Each driven wheel of a 45 kg robot hangs on a sprung arm. Measured from its pivot: the pivot is a 10 mm pin with two flanged bushes, 12 mm outside and 1 mm at the flange, between bracket walls 32.8 mm apart. The wheel's axle, 15 mm thick with flats 12 mm apart, lies 90 mm behind and 5 mm above; a cap with four M6 screws, 16 × 32 mm apart, clamps it from above. At 142 mm a 24 mm coil spring presses on a face 10.8 mm above the pivot, round a fixed upright 10 mm stem. A 16 mm square bar, which joins this arm to its partner, lies on the same level 11 mm ahead of the pivot, with two M6 screws 16 mm apart. The arm swings 6° down and 3° up, between 18 mm wide stops on that stem, over a plate 33 mm below the pivot. The wheel runs 45 mm to one side, with up to 220 N and 8 N m. Quantity: 200 a year.

Bore, slot and threads have to line up on one piece, so it is milled from aluminium bar, 30 mm wide, 21.8 high and 178 long, with the bore reamed. Width plus two bush flanges makes 32 mm, which leaves 0.8 mm of end play.

The slot opens upward, so that wheel and motor drop in. Its floor lies 1 mm below the pivot, and the axle then stands 0.2 mm proud for the cap to clamp.

Below the slot 10 mm of metal remain, the weakest place. On the upper stop, whose far edge is 151 mm from the pivot, the wheel's 220 N give 131 N there and 8 N m here. With the motor's 8 N m that is 16 N m on 500 mm³, or 32 MPa. The wheel's offset adds some 12 MPa of twist. The alloy yields at 276.

The stem's hole is 13 mm, because the arm tilts round a fixed stem. At full drop the arm's end still clears the plate by about 5 mm.

CAD program (FreeCAD, mm):

```python
"""Swing arm. The pivot is the X axis; the hub motor's flatted axle lies in the slot."""

import FreeCAD as App
import Part
from FreeCAD import Vector

WHEEL_D = 140
AXLE_D = 15
AXLE_FLATS = 12
SWING_W = 30
SWING_Z = 65
SWING_TO_AXLE = 90
SWING_TO_SPRING = 142
SWING_NOSE = 20
ROLL_BAR_Y = -11
SWING_UNDER = 11
SWING_OVER = 10.8
CAP_HOLES = (16, 32)
BUSH_D = 12
X = Vector(1, 0, 0)
Z = Vector(0, 0, 1)
SIDES = {1: "Left", -1: "Right"}


def block(x0, x1, y0, y1, z0, z1):
    return Part.makeBox(abs(x1 - x0), abs(y1 - y0), abs(z1 - z0), Vector(min(x0, x1), min(y0, y1), min(z0, z1)))


def rod(start, way, d, length):
    return Part.makeCylinder(d / 2, length, Vector(*start), way)


def grid(width, height, centre=(0, 0)):
    return [(centre[0] + i * width / 2, centre[1] + j * height / 2) for i in (-1, 1) for j in (-1, 1)]


def holes(points, d):
    """Round holes through the height of the arm."""
    return [rod((x, y, -SWING_UNDER - 1), Z, d, SWING_UNDER + SWING_OVER + 2) for x, y in points]


STEM_HOLE = 13
STEM_HOLE_Y = SWING_TO_SPRING + 0.8

arm = block(-SWING_W / 2, SWING_W / 2, -SWING_NOSE, SWING_TO_SPRING + 16, -SWING_UNDER, SWING_OVER)
arm = arm.makeFillet(2, [e for e in arm.Edges if e.BoundBox.ZLength > SWING_UNDER])

tools = holes(grid(*CAP_HOLES, (0, SWING_TO_AXLE)) + [(side * CAP_HOLES[0] / 2, ROLL_BAR_Y) for side in SIDES], 6)
tools += holes([(0, STEM_HOLE_Y)], STEM_HOLE)
tools.append(block(-20, 20, SWING_TO_AXLE - AXLE_D / 2 - 0.1, SWING_TO_AXLE + AXLE_D / 2 + 0.1, (WHEEL_D - AXLE_FLATS) / 2 - SWING_Z, 20))
tools.append(rod((-20, 0, 0), X, BUSH_D, 40))
arm = arm.cut(tools)

arm = arm.makeChamfer(0.4, [e for e in arm.Edges if isinstance(e.Curve, Part.Circle) and abs(e.Curve.Radius - BUSH_D / 2) < 0.01])

result = arm
Part.show(result)
```
